A compass capsule is sealed underneath by a rubber diaphragm, which breathes as the oil swells and shrinks. This part holds the diaphragm's rim in the capsule's acrylic cup, for good. Datum: foot of the cup z = 0; mm.

- Space in the cup: a rebate of R22.0 from z 0 up to a flat shoulder at z 1.0, which runs in to R20.7. The corner at R22 has a 0.3 fillet.
- Diaphragm: R20.5, 0.8 thick, flat side down at z 1.0. A bead on its upper side, R19.3 to 20.5, is squeezed from 1.4 to 1.1 and pushes down with about 0.6 N per mm of rim.
- The web inside the bead must be free to sink 0.9, with air below it.
- The cup's foot stands on a flat floor and is cemented there. A groove in the floor, 3 wide and 0.4 deep, runs out under the foot from R18 to R24, so that the air below the web can come and go; it must stay free of cement.
- -15 to +50 °C; 200,000 a year.

A flat ring 1.0 mm thick fills the rebate's depth, so the cup's shoulder, not the welder's pressure, sets how far the bead is squeezed. The floor below then backs it up.

It is moulded in acrylic, like the cup, so that the two weld ultrasonically. A ridge 0.6 mm wide and 0.4 mm high at R21.05 melts into the shoulder, outside the rubber.

The ring reaches from R18.9, just inside the bead, to R21.8, which leaves 0.2 mm in the rebate. The open middle lets the web sink. Both upper edges are rounded 0.3 mm: the inner one so that it doesn't cut into the web as it flexes, the outer one to clear the cup's fillet.

One side is cut flat at 21.4 mm from the axis. The gate sits there, and its stub stays clear of the cup.

CAD program (FreeCAD, mm):

```python
"""Clamp ring. Welded down to the shoulder in the cup's foot, which sets the squeeze of the diaphragm's bead."""

import FreeCAD as App
import Part
from FreeCAD import Vector

PLAY = 0.2
CAPSULE_R = 23
CAPSULE_WALL = 1
RIDGE_W, RIDGE_H = 0.6, 0.4  # energy directors, which melt into the other piece
HOLLOW_R = 20.7
CLAMP_BORE, CLAMP_FLAT_X, CLAMP_ROUND = 37.8, 21.4, 0.3
REBATE_R = CAPSULE_R - CAPSULE_WALL


def weld_ridge(r, z):
    """An energy director of radius r that stands on height z."""
    profile = Part.makePolygon([
        Vector(r - RIDGE_W / 2, 0, z),
        Vector(r + RIDGE_W / 2, 0, z),
        Vector(r, 0, z + RIDGE_H),
        Vector(r - RIDGE_W / 2, 0, z),
    ])
    return Part.Face(profile).revolve(Vector(0, 0, 0), Vector(0, 0, 1), 360)


ring = Part.makeCylinder(REBATE_R - PLAY, CAPSULE_WALL).cut(
    Part.makeCylinder(CLAMP_BORE / 2, CAPSULE_WALL)
)
top_edges = [e for e in ring.Edges if e.BoundBox.ZMin > CAPSULE_WALL / 2]
ring = ring.makeFillet(CLAMP_ROUND, top_edges)

# a flat keeps the gate's stub off the cup
beyond_flat = Part.makeBox(
    CAPSULE_R,
    2 * REBATE_R,
    4 * CAPSULE_WALL,
    Vector(CLAMP_FLAT_X, -REBATE_R, -2 * CAPSULE_WALL),
)
ring = ring.cut(beyond_flat)

ring = ring.fuse(weld_ridge((HOLLOW_R + CLAMP_FLAT_X) / 2, CAPSULE_WALL))

result = ring.removeSplitter()
Part.show(result)
```
